Halfway along each long side of a cutting table, two legs stand back to back on the table's mid-plane. Please design the right-hand one; its mirror image touches it there.

Datum: the floor, the mid-plane and the table's outer side face.

Along the side face, distances from the mid-plane:
- upper frame angle, M8 at 42 and 143, z = 752 and 778; the bolt at 42/778 also holds a rail stay, with 0.3 kN acting 85 mm outside the face
- lower brace, M8 at 42, z = 106 and 128
- wall panel edge at 61, to be covered
- on some, a tray arm bears at 121 to 161, z = 610 to 792

Across the table, distances inward from the side face:
- bed cross member, M8 at 70, z = 575 and 640, bringing 2 kN to the pair
- floor brace, M8 at 42, z = 128 and 150
- above z = 713, bed parts begin at 30

Hot dross falls here. 200 a year.

Two jobs at right angles, holding the side wall and carrying the bed's cross member, call for an angle section. I fold it from 6 mm S235 with an inside radius of 8, after laser cutting, and powder coat it.

The side flange is 172 wide, 29 mm past its outer bolts, and hides the panel's edge. It narrows to 105 at the foot.

The inward flange is 100 wide, giving the cross member's bolts 30 mm of edge. At z = 712 it steps back to 28, so that it passes the bed parts with 2 mm to spare yet still stiffens the top, where the rail stay pulls. The corners of the step are rounded to 6.

Because the two inward flanges lie flat against each other, the cross member's bolts can pass through both and share the 2 kN.

The model, in CadQuery:

```python
"""Middle leg right."""

import cadquery as cq

PLATE, PLATE_R = 6, 8  # the leg's thickness and its inside bend radius
PLATE_BEND = PLATE + PLATE_R
CLEAR = {3: 3.4, 4: 4.5, 5: 5.5, 6: 6.6, 8: 9, 10: 11}  # ISO 273 medium clearance holes
LEG_H = 815
LEG_W, LEG_FOOT, LEG_KNEE = 172, 105, 195
LEG_WEB, LEG_WEB_TOP = 100, 28  # inward flange of a middle leg, below and beside the bed
BOLT_IN = (42, 143)  # bolt columns, from the leg's corner
BOLT_Z = (752, 778)
BRACE_BOLT_Z = (106, 128, 150)  # the lower brace takes the lower two, the floor brace the upper two; the side flange has all three, and its hole at 150 stays empty
MEMBER_Z = 713
MIDDLE_BOLT_IN = 70
MIDDLE_BOLT_Z = (575, 640)


def outline(corners):
    """A flat shape through corners (x, y) or (x, y, radius)."""
    points = [c[:2] for c in corners]
    shape = cq.Sketch().polygon(points + points[:1])
    for x, y, radius in [c for c in corners if len(c) == 3]:
        shape.reset().vertices(cq.selectors.NearestToPointSelector((x, y, 0))).fillet(radius)
    return shape.reset()


LEG_FACE = [(PLATE_BEND, 0), (LEG_FOOT, 0, 6), (LEG_W, LEG_KNEE, 150), (LEG_W, LEG_H, 10), (PLATE_BEND, LEG_H)]
LEG_HOLES = [(u, z) for u in BOLT_IN for z in BOLT_Z] + [(BOLT_IN[0], z) for z in BRACE_BOLT_Z]
WEB_FACE = [(PLATE_BEND, 0), (LEG_WEB, 0, 6), (LEG_WEB, MEMBER_Z - 1, 6), (LEG_WEB_TOP, MEMBER_Z - 1, 6), (LEG_WEB_TOP, LEG_H, 6), (PLATE_BEND, LEG_H)]
WEB_HOLES = [(MIDDLE_BOLT_IN, z) for z in MIDDLE_BOLT_Z] + [(BOLT_IN[0], z) for z in BRACE_BOLT_Z[1:]]

leg_sketch = outline(LEG_FACE).push(LEG_HOLES).circle(CLEAR[8] / 2, mode="s").reset()
web_sketch = outline(WEB_FACE).push(WEB_HOLES).circle(CLEAR[8] / 2, mode="s").reset()

leg = cq.Workplane("XZ").placeSketch(leg_sketch).extrude(-PLATE)
bend = (
    cq.Workplane("XY")
    .center(PLATE_BEND, PLATE_BEND)
    .circle(PLATE_BEND)
    .circle(PLATE_R)
    .extrude(LEG_H)
    .intersect(cq.Workplane("XY").box(PLATE_BEND, PLATE_BEND, LEG_H, centered=False))
)
web = cq.Workplane("YZ").placeSketch(web_sketch).extrude(PLATE)

result = leg.union(bend).union(web)
```
